Two painted aluminium castings at the rear of a motor need a seal against dust and splashing coolant. Both follow a 146 mm square with its corners cut back 25.5 mm, inside radius 14. Taken from the centre, the neighbours are a round pilot ring just under 121 mm across and four feet, 6.8 mm across, at (±39.5, ±64.5). The feet hold the castings 1.3 mm apart. Under the cover, four 11 mm counterbores for the motor's tie screws open into the joint at (±64.5, ±39.5). Coolant can creep in along these screws, so the seal must close the counterbores too.

The cover's floor is only 3.5 mm thick and is held by four M4 screws, so the seal mustn't bow it. The cast faces are not machined on the cover's side. The joint reaches 100 °C and is opened now and then for service. We use 2,000 a year.

An unmachined face needs a seal that follows it, and a thin cover needs one that pushes softly. Solid rubber does the first only with high force. I take closed-cell silicone sponge, which stands the heat.

At 2 mm free thickness the 1.3 mm gap squeezes it by 35%. It then presses with roughly 0.1 MPa, or at most 0.7 kN if all its 6,900 mm² were squeezed, which four M4 screws hold easily.

It is cut in one piece on a steel-rule die. The outline lies 0.3 mm inside the castings so that no edge stands out. The opening is 122 mm, clear of the pilot, and the 7 mm holes slip over the feet. At the tie screws it has no holes, and it laps their counterbores by at least 2 mm all round. The ring is nowhere narrower than 11 mm between opening and outline, and 4 mm remain outside the holes.

CAD program (build123d, mm):

```python
"""Cover gasket."""

from build123d import *

FRAME, FLAT, RECESS_R, EDGE_R = 146, 95, 14, 1  # square, flat between the corner recesses, their radius, outer edges
GASKET_T = 2
COVER_GASKET_INSET = 0.3
GASKET_HOLE = 7
LOBE_FAR = 64.5
LOBE_NEAR = 39.5
TIE_SPOTS = [(i * LOBE_FAR, j * LOBE_NEAR) for i, j in ((1, 1), (-1, -1), (-1, 1), (1, -1))]
COVER_SPOTS = [(y, x) for x, y in TIE_SPOTS]
PILOT_D = 121


def body_outline(inset=0):
    """The square with its four corner recesses."""
    with BuildSketch() as outline:
        Rectangle(FRAME - 2 * inset, FRAME - 2 * inset)
        with GridLocations(FRAME + 20, FRAME + 20, 2, 2):
            side = FRAME + 20 - FLAT + 2 * inset
            RectangleRounded(side, side, RECESS_R + inset, mode=Mode.SUBTRACT)
        fillet([v for v in outline.vertices() if max(abs(v.X), abs(v.Y)) > FRAME / 2 - inset - 0.01], EDGE_R)
    return outline.sketch


with BuildPart() as gasket:
    with BuildSketch():
        add(body_outline(COVER_GASKET_INSET))
        Circle(PILOT_D / 2 + 0.5, mode=Mode.SUBTRACT)
        with Locations(*COVER_SPOTS):
            Circle(GASKET_HOLE / 2, mode=Mode.SUBTRACT)
    extrude(amount=GASKET_T)

result = gasket.part
```
